A drone lands on two straight skids of 20 mm tube, and near each end of a skid a soft shoe meets the ground. The tube's end is closed by a rubber plug, no wider than the tube, that stands out by 3 mm; the shoe should cover that joint. Inward from the tube's end there are 222 mm free before the leg's fitting. In a 1 m/s landing each shoe takes about 350 N. It works on gravel, dust and wet grass, must not creep along the tube, and has to be replaceable in the field by hand. We use 800 a year.

A shoe that wears out should be quick to change, so it is a plain foam tube that is pushed on. Its bore is 19 mm, 1 mm under the skid, and the stretch holds it without glue or clip.

The outside is 33 mm, which makes the foam 7 mm thick. Over a length of 105 mm and a footprint some 20 mm wide, 350 N gives about 0.17 MPa. Whether the foam bottoms out at that pressure is to be tested; the skid behind it has to take the landing in any case.

Seven grooves, 2.5 mm wide and 0.8 mm deep, divide the surface into eight ribs. Extruded foam tube is a stock form, so the sleeve is sawn to length, pushed on a 20 mm mandrel and grooved with a narrow grinding wheel, and needs no mould. A collet would squash the soft foam.

The model, in CadQuery:

```python
"""Foam sleeve. z runs inward along the skid from the plug's outer face, 3 mm outside the tube's end."""

import cadquery as cq

SKID_D = 20
FOAM_D, FOAM_LENGTH, FOAM_RIBS, FOAM_GROOVE = 33, 105, 8, (2.5, 0.8)


def ring(outside, bore, length):
    return cq.Workplane("XY").circle(outside / 2).circle(bore / 2).extrude(length)


FOAM_GROOVES = [k * FOAM_LENGTH / FOAM_RIBS for k in range(1, FOAM_RIBS)]
FOAM_BORE = SKID_D - 1

width, depth = FOAM_GROOVE
sleeve = ring(FOAM_D, FOAM_BORE, FOAM_LENGTH)
for z in FOAM_GROOVES:
    groove = ring(FOAM_D + 2 * depth, FOAM_D - 2 * depth, width)
    sleeve = sleeve.cut(groove.translate((0, 0, z - width / 2)))

result = sleeve
```
